The lift screw in our camera column is held only at its foot and turns at up to 3,000 rpm. Please design the part that keeps its upper end from whipping.

The part stands on a carrier that climbs the screw without turning. Datum: the part's foot, on the screw's axis.
- The carrier's round seat is 20.1 mm in diameter and ends 13 mm above the foot.
- The screw is 12 mm in diameter. A bush 12 mm long turns with its tip, and will be made to suit your part.
- With the carrier down, the bush lies 368 to 380 mm above the foot; with it up, 8 to 20 mm. Allow 6 mm of overrun each way.
- A round liner with a 23 mm bore slides outside. Its closed end comes down to 400 mm above the foot.

Quantity: 150 a year.

The bush has to be guided over the carrier's whole travel, so the part is a plain tube that the bush slides and turns in.

Drawn 6063-T6 tube of 20 × 1.5 mm fits the seat with 0.1 mm of play, and leaves 1.5 mm to the liner all round. Its 17 mm bore clears the screw by 2.5 mm a side and leaves room for a solid bush.

Left loose, the tube could lean about 3 mm at its top (0.1 mm of play over 13 mm of seat) and touch the liner. It is therefore glued into the seat with retaining compound, and held in line with the screw's axis until that has set.

With overrun, the bush's top reaches 386 mm. I cut the tube to 390 mm, which keeps it covered and stays 10 mm short of the liner's end.

Above the seat the tube stands free for 377 mm. Its own lowest bending frequency is about 130 Hz, but it has to hold a heavier screw. With the carrier down, tube and screw together give about 22 N/mm at the bush (taking the screw's core as 10 mm), and about 0.11 kg moves there. That makes about 70 Hz, against the screw's 50 turns a second, so it can steady the tip; a run at full speed must confirm that.

The ends are faced, and the upper outside edge has a 0.6 mm chamfer.

The part in CadQuery (millimetres):

```python
"""Steady tube."""

import cadquery as cq

LEAD_IN = 0.6
STEADY_D, STEADY_WALL, STEADY_L = 20, 1.5, 390

result = (
    cq.Workplane("XY")
    .circle(STEADY_D / 2)
    .circle(STEADY_D / 2 - STEADY_WALL)
    .extrude(STEADY_L)
    .faces(">Z")
    .edges(cq.selectors.RadiusNthSelector(-1))
    .chamfer(LEAD_IN)
)
```
